Eight electrical and air lines of 3 to 5 mm run through the middle of a robot joint, where a motor shaft with a 29 mm bore spins at up to 4,800 rpm; a piece is needed that turns with the joint's output and keeps the lines off that shaft. Measured from the output's face, positive towards the next link, the output has a 44.9 mm hole and is free of screws out to 66 mm diameter, and the link's 12 mm floor, which is screwed against it, has a pocket 55 mm across and 2.00 mm deep on that side and a 32 mm through bore. The spinning parts reach from −1 mm, where a 44 mm shaft ends in the output's hole, to −146 mm, a cover stands at −177.5 mm and the lines need 25 mm before it to bend, they may pull sideways with 20 N at that end, and 24 pieces are needed a year.

The piece has to reach 146 mm into a spinning bore from one end only, so it must stand square and stay stiff. It is turned from 6061-T6 bar in one piece, which keeps the tube true to its collar; a tube glued into a ring would need truing.

- **Tube:** 26 mm outside leaves 1.5 mm to the shaft all round. The 22 mm bore takes the bundle of about 1.2 × √123 = 13 mm. It ends at −148 mm, 2 mm past the spinning parts. A 20 N side pull there bends it by 0.03 mm.
- **Collar:** 54 mm across and 2.03 mm thick, in a pocket 2.00 mm deep. Its flat underside stays 1 mm off the shaft that spins in the output's hole. The link's own screws nip it by 0.03 mm, so it needs none itself.
- **Stub:** 31.96 mm, centred in the 32 mm bore and flush with the floor.
- **Mouths:** rounded by 3.5 mm at the stub and 1.5 mm at the thin end, so that no edge cuts a line.

The model, in CadQuery:

```python
"""Cable liner 32. The output's face lies at z = 25, and z points towards the next link."""

import cadquery as cq

OUT_Z, IN_Z = 25, -39.5  # strain wave unit: z = 0 is the flange's seat, the output looks up
STACK = 23
END_ROOM = 8  # from the stack to the cup's floor
BEARING_T = 7
BRAKE_T = 20
FLOOR = 12
OD, BORE, COLLAR, STUB = 26, 22, 54, 32
LIP = 1.5  # the radius of its thin end's mouth
COLLAR_T, COLLAR_NIP, MOUTH_R = 2, 0.03, 3.5  # the link's screws clamp a liner's collar square on the output
FIT = 0.04
STANDOFF_H = 5
BOARD_T = 1.6
RING_T = 8

# Heights in a cartridge, from the stator's top down to the shaft's end.
steps = (2, STACK, END_ROOM, BEARING_T + 2.5, BRAKE_T, STANDOFF_H, BOARD_T + 3.4, RING_T)
end = IN_Z - sum(steps)

seat, low = OUT_Z, end - 3
stub, top, back = (STUB - FIT) / 2, seat + FLOOR, seat + COLLAR_T + COLLAR_NIP

# A liner's outside, from its thin end up, then back down its bore.
liner = (
    cq.Workplane("XZ")
    .moveTo(OD / 2, low)
    .lineTo(OD / 2, seat)
    .lineTo(COLLAR / 2, seat)
    .lineTo(COLLAR / 2, back)
    .lineTo(stub, back)
    .lineTo(stub, top - 0.5)
    .lineTo(stub - 0.5, top)
    .lineTo(BORE / 2 + MOUTH_R, top)
    .tangentArcPoint((-MOUTH_R, -MOUTH_R))
    .lineTo(BORE / 2, low + LIP)
    .tangentArcPoint((LIP, -LIP))
    .close()
    .revolve(360, (0, 0), (0, 1))
)

result = liner
```
